The robot's wrist rocks on the tip of its forearm through about 130°. Please design the shaft between them.

Measure from the forearm's middle plane. The tip has a 25 mm bore, 60 mm long. On each side follow a sleeve 8 mm long and the inner ring of an angular-contact bearing, 25 mm bore and 12 mm wide, so the rings end at ±50 mm. All of these must be clamped together and stay still with the forearm, while the outer rings turn with the wrist.

Covers leave 8 mm beyond each ring, within a diameter of 32 mm. The worst load is 4 kN across the shaft at the middle of one bearing.

Fitters replace the bearings on site, with the forearm in place, so the shaft must come out from one side. Yearly need: 400.

One-sided removal calls for a straight shaft with a head at one end and a screw at the other. It is turned from 42CrMo4 bar and ground to 24.98 mm, so it slides through the rings and the tip.

The bearing's middle is 14 mm outside the forearm's face. There the bending stress is 4000 × 14 / 1534 = 37 MPa, so the bearing bore, not strength, sets the diameter.

The head is 30 mm across and 4 mm thick, and bears on one inner ring. The far end stops at 49.7 mm, 0.3 mm short of the other ring. An end washer therefore presses on the ring and not on the shaft, and an M8 screw clamps the whole stack. The head has an M8 thread too, for a puller.

The model, in CadQuery:

```python
"""Wrist shaft."""

import math
import cadquery as cq

BEARING_SLIP = 0.02
PITCH = {2: 0.4, 3: 0.5, 4: 0.7, 5: 0.8, 6: 1, 8: 1.25, 10: 1.5, 12: 1.75}
DRILL_POINT = 140
EAR_OUT = 52
PIVOT_BEARING = (25, 47, 12)
CAP_SPIGOT = 2


def pilot(d, depth):
    """The drill's diameter, and the depth to which it is full."""
    return round(d - PITCH[d] + 0.01, 1), depth + 3 * PITCH[d]


def tapped_hole(d, depth):
    """The metal that a blind tapped hole takes away, down from the origin."""
    drill, deep = pilot(d, depth)
    tip = deep + drill / 2 / math.tan(math.radians(DRILL_POINT / 2))
    return (
        cq.Workplane("XZ")
        .polyline([(0, -tip), (drill / 2, -deep), (drill / 2, -depth), (d / 2, -depth), (d / 2, 0), (0, 0)])
        .close()
        .revolve(360, (0, 0), (0, 1))
    )


STUB_R = (PIVOT_BEARING[0] - BEARING_SLIP) / 2
SHAFT_HALF, SHAFT_HEAD = EAR_OUT - CAP_SPIGOT, (30, 4)
SHAFT_FROM, SHAFT_TO = -SHAFT_HALF - SHAFT_HEAD[1], SHAFT_HALF - 0.3

# it slides in; its head and an end washer clamp both inner rings, both sleeves and the forearm's tip
shaft = (
    cq.Workplane("XZ")
    .polyline([
        (0, SHAFT_FROM),
        (SHAFT_HEAD[0] / 2 - 0.5, SHAFT_FROM),
        (SHAFT_HEAD[0] / 2, SHAFT_FROM + 0.5),
        (SHAFT_HEAD[0] / 2, -SHAFT_HALF),
        (STUB_R, -SHAFT_HALF),
        (STUB_R, SHAFT_TO - 0.8),
        (STUB_R - 0.8, SHAFT_TO),
        (0, SHAFT_TO),
    ])
    .close()
    .revolve(360, (0, 0), (0, 1))
)

end_screw = tapped_hole(8, 17).translate((0, 0, SHAFT_TO))
puller_thread = tapped_hole(8, 17).rotate((0, 0, 0), (1, 0, 0), 180).translate((0, 0, SHAFT_FROM))

result = shaft.cut(end_screw).cut(puller_thread)
```
